We need the rear half of a toy robot's hip shell, 100,000 a year. Datum: the hip axis at the robot's middle, on the seam with the front half; x to its left, y rearward, z up.

- Hip rod at y 0, link rod at y 17, both at z 0. The hip rod runs on an 8 mm bush at the left and as 4.8 mm round at the right; the link rod the other way about. The bushes span 23 to 33 mm from the middle.
- Two meshing rockers, 16 mm wide with 10 mm hubs, stay centred on the rods. The rear one must wait in place until its rod slides in sideways.
- The torso grips us in a notch from z 41.35 to 44.05, 37 mm wide and 14.5 deep, behind a mouth 30.4 wide and 11.2 deep.
- The torso's gate lies on its lower rim at the seam, 22 mm to the left. What is left of it needs a pocket in our top, 5 mm wide, 2.5 deep from the seam and 0.6 high.
- Leg wires leave sideways at z 10, on the seam.
- At the hip axis the left thigh begins 33.1 mm from the middle, just past its bush, and the right one 31.2 mm.
- The front half has three posts, 5.2 mm across, for 2.6 × 10 tapping screws: two at x ±23, z 23 that end at y -5.8, and one at x 0, z -10.5 that ends at y -2.8.

A 70 N push on the robot loads each bearing with about 130 N.

The shape is a closed bowl with bearings in its sides, so I mould it in ABS with 1.6 mm walls and pull it straight off the seam. The hip rod's bearings are half-rounds in the seam. The link rod lies 17 mm deeper, where the core can't form a cross hole, so two slide pins make its bores: 4.95 mm on the left, 8.15 mm on the right. At 130 N the smaller one sees 130 / (4.8 × 1.6) = 17 MPa, which ABS carries.

Two ribs, 17 mm apart at the seam, keep the rockers centred; their slots open toward the seam to let the rods in. A cradle of 10.5 mm holds the rear rocker until its rod arrives. The neck ends in a flange 36 mm wide and 2.6 thick, which leaves 0.05 mm above and below in the torso's notch, so the torso hardly rocks. Three screw wells open to the rear, out of sight from the front.

CAD program (build123d, mm):

```python
"""Pelvis back. Here x runs to the robot's left, y up and z forward; the hip axis lies at y = 176, z = 0.
The half is drawn toward +z and mirrored at the end, so that it lies behind the seam."""

from bisect import bisect
from functools import cache
from itertools import accumulate
from math import atan2, copysign, cos, hypot, pi, radians, sin, sqrt, tan
from build123d import *

WALL = 1.6
DRAFT = 1.5
LEAST = 0.6
RIB = 1.0
SECTIONS = 16
BOSS_D = 5.2
SOCKET_H = 1.2
WELL_D = 5.6
WELL_FLOOR = 2.8
PILOT_D = 2.1
CLEAR_D = 2.9
RUN = 0.15
LEAD_IN = 0.4
CORNER_R, ROOT_R = WALL / 2, 0.5  # inside corners between walls, and at the roots of ribs and posts
SHUT = 3.5  # the lean of an opening's edge, where the core shuts on the cavity
GATE_W, GATE_ROOM = 5, 0.6  # the pocket that a neighbour keeps free for what is left of a gate
HIP_Z = 176
LINK_Y = 17
HIP_FLATS = 5
HIP_ROD_D = 4.8
LEG_WIRE = (1, 186)
PELVIS = [(158, 11, 9, 9, 2.2), (161, 23, 16, 18, 2.4), (168, 30, 23, 25, 3), (180, 31, 27, 27, 3.4), (198, 31, 29, 27, 3.2), (212, 30.5, 27.5, 26, 3)]
BELT = [(197.5, 37, 31.5, 29.5, 2.8), (203, 36.3, 31.3, 29.3, 2.8), (208, 35.3, 31, 29, 2.8)]
WAISTBAND = [(203, 33.5, 29.8, 27.8, 2.8), (209, 33.5, 29.8, 27.8, 2.8), (215, 33, 29, 27.3, 2.8)]
APRON = [(0, 166), (11, 176), (17, 184, 6), (19, 200)]
BUCKLE_Z, BUCKLE_W, WAIST_Z, POUCH = 205, 34, 215, (22, 33, 198.5, 207)
WAIST_FLANGE = (WAIST_Z + 2.4, 220)
PELVIS_SCREWS = [(-23, 199, 7), (23, 199, 7), (0, 165.5, 4)]
ROCKER_W = 16
ROCKER_R = 5
BUSH_D = 8
TORSO_GATE = 22  # x of the torso's gate, on the torso's lower rim


def turned(profile, at=(0, 0, 0), way=(0, 0, 1)):
    """A solid of revolution about `way` from corners (r, h) or (r, h, radius)."""
    return Plane(at, z_dir=way).location * Solid.revolve(Face(Plane.XZ * outline(profile)), 360, Axis.Z)


def peg(u, v, d, z0, z1, draft=LEAST):
    """A round post or core pin, d across at z0, that narrows toward z1; a negative draft widens it."""
    plane, high = Plane((u, v, z0), z_dir=(0, 0, z1 - z0)), abs(z1 - z0)
    if not draft:
        return Solid.make_cylinder(d / 2, high, plane)
    return Solid.make_cone(d / 2, d / 2 - high * tan(radians(draft)), high, plane)


def rod(start, end, d):
    way = Vector(end) - Vector(start)
    return Solid.make_cylinder(d / 2, way.length, Plane(start, z_dir=way))


def outline(corners, inset=0.0, z=0.0):
    """A closed wire through corners (u, v) or (u, v, radius), moved inward by inset."""
    spots = [Vector(c[0], c[1], z) for c in corners]
    hand = copysign(1, sum(a.X * b.Y - b.X * a.Y for a, b in zip(spots, spots[1:] + spots[:1])))
    bends = []
    for k, corner in enumerate(corners):
        come, go = (spots[k] - spots[k - 1]).normalized(), (spots[(k + 1) % len(spots)] - spots[k]).normalized()
        turn = atan2(come.cross(go).Z, come.dot(go))
        left = Vector(-come.Y - go.Y, come.X + go.X).normalized()
        spot = spots[k] + left * (hand * inset / cos(turn / 2))
        if len(corner) > 2 and corner[2]:
            r = max(corner[2] - inset * hand * copysign(1, turn), 0.2)
            run = r * tan(abs(turn) / 2)
            bends.append((spot - come * run, spot + left * copysign(r / cos(turn / 2) - r, turn), spot + go * run))
        else:
            bends.append((spot,))
    edges = []
    for bend, following in zip(bends, bends[1:] + bends[:1]):
        if len(bend) > 1:
            edges.append(Edge.make_three_point_arc(*bend))
        if (following[0] - bend[-1]).length > 1e-6:
            edges.append(Edge.make_line(bend[-1], following[0]))
    return Wire(edges)


def slab(corners, z0, z1, draft=1.0, inset=0.0):
    """An outline at z0, drawn to z1 with draft; a negative draft widens it."""
    if not draft:
        return Solid.extrude(Face(outline(corners, inset, z0)), (0, 0, z1 - z0))
    return Solid.make_loft([outline(corners, inset, z0), outline(corners, inset + abs(z1 - z0) * tan(radians(draft)), z1)], ruled=True)


def oblong(u0, u1, v0, v1, r=0):
    return [(u0, v0, r), (u1, v0, r), (u1, v1, r), (u0, v1, r)]


def both_sides(corners):
    """An outline that is symmetric about u = 0, from its right half."""
    return [*corners, *((-c[0], *c[1:]) for c in reversed(corners) if c[0])]


def polar(r, angle):
    return r * cos(radians(angle)), r * sin(radians(angle))


def flow(rows, count):
    """Rows at even steps on curves that pass through the given ones and never overshoot them."""
    steps = [hypot(b[0] - a[0], max(abs(q - p) for p, q in zip(a[1:4], b[1:4]))) for a, b in zip(rows, rows[1:])]
    rates = [[(q - p) / h for p, q in zip(a, b)] for a, b, h in zip(rows, rows[1:], steps)]
    slopes = [rates[0], *([2 * p * q / (p + q) if p * q > 0 else 0 for p, q in zip(a, b)] for a, b in zip(rates, rates[1:])), rates[-1]]
    out = []
    for i in range(count):
        s, k = i * sum(steps) / (count - 1), 0
        while k < len(steps) - 1 and s > steps[k]:
            s, k = s - steps[k], k + 1
        t, h = s / steps[k], steps[k]
        out.append([(1 + 2 * t) * (1 - t) ** 2 * a + t * (1 - t) ** 2 * h * p + t * t * (3 - 2 * t) * b + t * t * (t - 1) * h * q
                    for a, b, p, q in zip(rows[k], rows[k + 1], slopes[k], slopes[k + 1])])
    return out


def inset_rows(rows, inset):
    """The rows of the surface that lies `inset` inside the given one (outside, if negative)."""
    fine, way = flow(rows, 200), copysign(1, inset)
    levels, out = [r[0] for r in fine], []

    def row_at(v):
        k = min(max(bisect(levels, v), 1), len(fine) - 1)
        share = min(max((v - levels[k - 1]) / (levels[k] - levels[k - 1]), 0), 1)
        return [p + (q - p) * share for p, q in zip(fine[k - 1], fine[k])]

    for k in range(41):
        v = levels[0] + inset + (levels[-1] - levels[0] - 2 * inset) * (1 - cos(k * pi / 40)) / 2
        near = [(row_at(v + along), out_of) for along, out_of in (polar(inset, a) for a in range(10, 171, 5))]
        low, high, top = (way * min(way * (sign * r[i] - d) for r, d in near) for i, sign in ((1, -1), (2, 1), (3, 1)))
        out.append((v, -low, high, top, *row_at(v)[4:]))
    return [r for r in out if r[3] > 0.8 and r[2] - r[1] > 2]


def arch(v, u0, u1, top, full, crest, lean, tilt):
    """A section from the parting over to the parting: full = 2 is an ellipse, 5 nearly square; crest is where it peaks."""
    peak, fine = u0 + (u1 - u0) * crest, []
    for k in range(241):
        c, rise = cos(k * pi / 240), abs(sin(k * pi / 240)) ** (2 / full) if 0 < k < 240 else 0
        half = u1 - peak if c > 0 else peak - u0
        fine.append(Vector(peak + (half - min(lean * top, half / 2) * rise) * copysign(abs(c) ** (2 / full), c), v + tilt * top * rise, top * rise))
    run = [0, *accumulate((b - a).length for a, b in zip(fine, fine[1:]))]
    spots = [(bisect(run, s := run[-1] * k / 14) - 1, s) for k in range(1, 14)]
    points = [fine[0], *(fine[i] + (fine[i + 1] - fine[i]) * ((s - run[i]) / (run[i + 1] - run[i])) for i, s in spots), fine[-1]]
    ways = [Vector(-lean, way * tilt, way).normalized() * (run[-1] / 14) for way in (1, -1)]
    return Edge.make_spline(points, ways, parameters=list(range(15)), scale=False)


def body(rows, inset=0.0, across=False):
    """Half of a sculpted solid through rows (v, u0, u1, height, fullness[, crest]), with draft all round.
    across: the rows follow one another along u, and span v."""
    rows = [(*r, 0.5)[:6] for r in rows]
    rows = flow(inset_rows(rows, inset) if inset else rows, SECTIONS)
    slope, arches = tan(radians(DRAFT)), []
    for k, row in enumerate(rows):
        a, b = rows[max(k - 1, 0)], rows[min(k + 1, SECTIONS - 1)]
        steep = min(hypot(1, max(abs(b[1] - a[1]), abs(b[2] - a[2])) / (b[0] - a[0])), 3)
        arches.append(arch(*row, slope * steep, slope * (1 - 2 * (row[0] - rows[0][0]) / (rows[-1][0] - rows[0][0]))))
    skin = Shell.make_loft([Wire([a]) for a in arches]).face()
    rims, ends = skin.edges().sort_by(lambda e: (e @ 0.5).Z)[:2], skin.edges().sort_by(lambda e: (e @ 0.5).Z)[2:]
    chords = [Edge.make_line(e @ 0, e @ 1) for e in ends]
    solid = Solid(Shell([skin, Face(Wire([*rims, *chords])), *(Face(Wire([e, c])) for e, c in zip(ends, chords))])).fix()
    return solid.mirror(Plane((0, 0, 0), z_dir=(1, -1, 0))) if across else solid


def even_rows(rows):
    """Rows (v, half width, height, fullness) of a body that is symmetric about u = 0."""
    return [(v, -half, half, *rest) for v, half, *rest in rows]


def flipped(shape, flip=True):
    """The half that lies on the other side of the parting."""
    return shape.mirror(Plane.XY) if flip else shape


def height(solid, u, v):
    return max(point.Z for point, _ in solid.find_intersection_points(Axis((u, v, 0), (0, 0, 1))))


def half_rows(rows, front):
    return even_rows([(v, half, fore if front else back, full) for v, half, fore, back, full in rows])


def rib(u0, u1, v0, v1, tip=0.0):
    """A rib that grows from the shell's wall down to `tip`."""
    return slab(oblong(u0, u1, v0, v1), tip or -1, 60, -LEAST)


def rooted(room, *ribs, radius=ROOT_R, where=lambda edge: True):
    """A room less ribs or posts that stand apart, each with a fillet where it grows from the wall."""
    cut = room.cut(*ribs)
    return cut.fillet(radius, [edge for edge in new_edges(room, *ribs, combined=cut) if (edge @ 0.5).Z > 0.01 and where(edge)])


def edges_at(shape, z):
    return shape.edges().filter_by(lambda edge: all(abs((edge @ t).Z - z) < 1e-3 for t in (0, 0.5, 1)))


def eased(solid, z, radius=CORNER_R):
    """A pocket or block with its edges at height z rounded."""
    return solid.fillet(radius, edges_at(solid, z))


def twins(*shapes):
    return [*shapes, *(s.mirror(Plane.YZ) for s in shapes)]


def sunk(spots):
    """Screws' places as (u, v, how far the joint lies past the parting)."""
    return [(*spot, 0)[:3] for spot in spots]


def screwed(outside, room, spots, wells, free=()):
    """Screw posts for a pair of half shells. One half has wells for the heads, each with a chamfered socket; the other has posts that seat in these,
    cored down to the wall. free: the spots whose posts stand clear of other walls, and have a fillet at the root."""
    slope, r, free = tan(radians(LEAST)), BOSS_D / 2, sunk(free)

    def less(form):
        rest, tied = rooted(room, *map(form, free)) if free else room, [form(spot) for spot in sunk(spots) if spot not in free]
        return rest.cut(*tied) if tied else rest

    if wells:
        sleeve = lambda u, v, past, top: peg(u, v, WELL_D + 2.2, -past, top, -LEAST)
        socket = [(0, -1), (r + 0.1 + LEAD_IN, -1), (r + 0.1 + LEAD_IN, 0), (r + 0.1, LEAD_IN), (r + 0.1, SOCKET_H), (0, SOCKET_H)]
        room = less(lambda spot: sleeve(*spot[:2], max(spot[2], 1), 60))
        room = Compound(room.fuse(*(turned(socket, (u, v, -past)) for u, v, past in sunk(spots))).solids())
        outside = outside.fuse(*more) if (more := [sleeve(u, v, past, 0.5) for u, v, past in sunk(spots) if past]) else outside
        return outside.cut(*(peg(u, v, WELL_D, WELL_FLOOR - past, 60, -LEAST) + peg(u, v, CLEAR_D, 1 - past, 4 - past, 0) for u, v, past in sunk(spots))), room
    post = lambda u, v, past, long: turned([(0, 0), (r - 0.3, 0), (r, 0.3), (r + (long - 0.3) * slope, long), (0, long)], (u, v, past - SOCKET_H))
    pilots = [peg(u, v, PILOT_D + 0.1, past - 2, min(height(room, u + a, v + b) for a, b in ((1, 0), (-1, 0), (0, 1), (0, -1)))) for u, v, past in sunk(spots)]
    room = less(lambda spot: post(*spot, 60)).fuse(*pilots)
    return outside.fuse(*more) if (more := [post(u, v, 0, SOCKET_H + 0.5) for u, v, past in sunk(spots) if not past]) else outside, room


def buckle_outline(r, corner):
    return [(u, BUCKLE_Z + v, corner) for u, v in (polar(r, a) for a in (30, 150, 270))]


def link_rod_bearings(reach):
    """The left one takes the rod's round end, the right one its bush."""
    return [rod((s * 19, HIP_Z, LINK_Y), (s * reach, HIP_Z, LINK_Y), d + RUN) for s, d in ((1, HIP_ROD_D), (-1, BUSH_D))]


@cache
def pelvis_forms(front):
    rows, belt, band = (half_rows(r, front) for r in (PELVIS, BELT, WAISTBAND))
    tab, tab_depth = [(30, 198.5), (42, 198.5), (39.5, 208.5), (30, 208.5)], 9 if front else 18
    with BuildPart() as outside:
        add(body(rows))
        add(body(rows, -1.8) & slab(both_sides(APRON), 5, 60, 0.8))
        add(body(belt))
        add(body(band))
        add(twins(slab(tab, 0, tab_depth, 2)))
        # keyed neck that the torso closes round
        add([slab(oblong(-15, 15, 213, 218.5), 0, 11, 3), slab(oblong(-18, 18, *WAIST_FLANGE), 0, 14, LEAST)])
        if front:
            add(twins(body(belt, -0.9) & slab(oblong(*POUCH, 1), 11, 60, 0.8)))
            add(slab(buckle_outline(17, 7.5), 20, BUCKLE_W, 3))
            add(slab(buckle_outline(7.6, 0.8), BUCKLE_W - 1, 40, -2), mode=Mode.SUBTRACT)
        else:
            add(link_rod_bearings(45), mode=Mode.SUBTRACT)
    with BuildPart() as room:
        add(body(rows, WALL))
        waist = body([(BELT[0][0], *band[0][1:]), *band[1:]], WALL)
        add(waist.fillet(CORNER_R, waist.edges().filter_by(lambda edge: (edge @ 0.5).Z > 1).sort_by(Axis.Y)[-1:]))
        add(body(belt, WALL))
        add(twins(eased(slab([(24, 198.5), *((*c, WALL + 1.4) for c in tab[1:3]), (24, 208.5)], 0, tab_depth - WALL, 2, inset=WALL), tab_depth - WALL, ROOT_R)))
        add(slab(oblong(-13.2, 13.2, 205, 223), 0, 9.2, 3))
        if front:
            add(slab(buckle_outline(17, 7.5), 20, BUCKLE_W - 2.8, 3, inset=WALL))
        else:
            # the rockers turn between two ribs with gussets; the rear one lies in a cradle until its rod is in
            u, clear = ROCKER_W / 2 + 0.5, HIP_FLATS / sqrt(3) + 0.3
            cheeks = twins(rib(u, u + RIB, 150, HIP_Z + 8) - slab(oblong(u - 2, u + 3, HIP_Z - clear, HIP_Z + clear), -2, LINK_Y + clear, LEAST))
            gussets = twins(*(rib(u + 0.5, 35, v, v + RIB, -1) for v in (HIP_Z - 4.8 - RIB, HIP_Z + 4.8)))
            cradle = rib(-RIB / 2, RIB / 2, HIP_Z - 8, HIP_Z + 7, LINK_Y + 1) - rod((-2, HIP_Z, LINK_Y), (2, HIP_Z, LINK_Y), 2 * ROCKER_R + 0.5)
            add(rooted(rooted(room.part, *cheeks, radius=CORNER_R), *gussets, cradle), mode=Mode.REPLACE)
            add(slab(oblong(TORSO_GATE - GATE_W / 2, TORSO_GATE + GATE_W / 2, WAIST_Z - GATE_ROOM, WAIST_Z + 1), 0, 2.5, SHUT))  # under the torso's gate
        add([rod((-36, HIP_Z, 0), (-25, HIP_Z, 0), HIP_ROD_D + RUN), rod((25, HIP_Z, 0), (36, HIP_Z, 0), BUSH_D + RUN), rod((-36, LEG_WIRE[1], 0), (36, LEG_WIRE[1], 0), 7)])
    return screwed(outside.part, room.part, PELVIS_SCREWS, not front)


forms = pelvis_forms(False)
flip = True

outside, room = forms
with BuildPart() as moulding:
    add(flipped(outside, flip))
    add(flipped(room, flip), mode=Mode.SUBTRACT)

result = moulding.part
```
